- Function: carries the crank's motion to the knee of a walking toy's leg, 29 mm from centre to centre.
- Datum: the leg's outer face, which is level with the crank pin's foot; distances are outward.
- Crank end: pin 3.2 mm across, shared with three other links. This one has the layer from 3.0 to 4.2 mm; its neighbours end at 2.8 mm and start at 4.4 mm.
- Knee end: post 2.9 mm across, free from 0 to 5.8 mm, where a pin head closes it.
- A fixed post, 5.8 mm across, stands above the link. Its axis comes within 7.3 mm of the line of centres.
- Load: 3 N along the line of centres with the legs held.
- The piece is turned over for the other flank. 200,000 a year, dry running.

At the crank the link may be only 1.2 mm thick, and a thin eye on a loose pin would let it tilt into its neighbours. I steady it from the knee, where the whole post is free: the eye there is a sleeve 5.4 mm long, with 0.2 mm of play at each end. That cuts the tilt from 9.5° to 2.1°, but doesn't keep the links apart: at the crank it still allows 0.2 / 5.4 x 29 = 1.1 mm of sway, and the gap is 0.2 mm. The eyes touch their neighbours there, nearly flat, and rub lightly, since the load runs along the link.

Bores are 0.2 mm over their posts, 3.4 and 3.1 mm, in eyes 5.2 mm across.

The bar is 4 mm wide and bows 4.5 mm away from the fixed post. Bowed toward it, the bar would hit: 4.5 + 2 + 2.9 mm is more than 7.3. The bow costs some bending, 3 N x 4.5 mm / 3.2 mm³ = 4.2 MPa, plus 0.6 MPa of direct stress. That is well within ABS.

It is injection moulded and parted at the middle of the bar. The sleeve's longer end holds it in the core when the mould opens.

The part in CadQuery (millimetres):

```python
"""Lower link B. x runs from crank to knee, z outward; z = 0 is the middle of the bar, 3.6 mm outward of the leg's outer face."""

import math
import cadquery as cq

LEAST_DRAFT = 0.6
PLAY = 0.2  # running fits, on the diameter and end to end
LEAD_IN = 0.3
POST_D = 3.2  # the crank pin
JOURNAL_D = 2.9  # the knee's post
EYE_D = 5.2
LOWER_LINK_L = 29.0
LINK_T = 1.2
LINK_PITCH = LINK_T + PLAY
LOWER_SLEEVE = 4 * LINK_PITCH - PLAY
LOWER_LINK_W, LOWER_LINK_BOW = 4.0, 4.5


def polar(origin, radius, angle):
    return origin[0] + radius * math.cos(math.radians(angle)), origin[1] + radius * math.sin(math.radians(angle))


def heading(start, end):
    return math.degrees(math.atan2(end[1] - start[1], end[0] - start[0]))


def rod(at, d, start, end, draft=0.0, lead=0.0):
    """A round feature along z from start to end, d across at its end. lead flares a hole's mouth at start."""
    way = math.copysign(1, end - start)
    r, root = d / 2, d / 2 + abs(end - start) * math.tan(math.radians(draft))
    if lead:
        steps = [(root + lead * 0.6, start), (root, start + way * lead), (r, end)]
    else:
        steps = [(root, start), (r, end)]
    return (
        cq.Workplane("XZ", origin=(at[0], at[1], 0))
        .polyline([(0, start), *steps, (0, end)])
        .close()
        .revolve(360, (0, 0, 0), (0, 1, 0))
    )


length = LOWER_LINK_L
width = LOWER_LINK_W
bow = -LOWER_LINK_BOW
layer = 2
sleeve = LOWER_SLEEVE

radius = (length ** 2 / 4 + bow ** 2) / (2 * abs(bow))
centre, foot = (length / 2, bow - math.copysign(radius, bow)), -layer * LINK_PITCH - LINK_T / 2
outer, inner = (
    [polar(centre, radius + swell, heading(centre, p)) for p in ((0, 0), (length / 2, bow), (length, 0))]
    for swell in (width / 2, -width / 2)
)

bar = (
    cq.Workplane("XY")
    .moveTo(*outer[0])
    .threePointArc(outer[1], outer[2])
    .lineTo(*inner[2])
    .threePointArc(inner[1], inner[0])
    .close()
    .extrude(LINK_T / 2, both=True)
)
bar = bar.union(cq.Workplane("XY").circle(EYE_D / 2).extrude(LINK_T / 2, both=True))
for end in (foot, foot + sleeve):
    bar = bar.union(rod((length, 0), EYE_D, 0, end, draft=LEAST_DRAFT))
bar = bar.cut(rod((0, 0), POST_D + PLAY, -LINK_T / 2, LINK_T / 2, lead=LEAD_IN))
bar = bar.cut(rod((length, 0), JOURNAL_D + PLAY, foot, foot + sleeve, lead=LEAD_IN))

result = bar
```
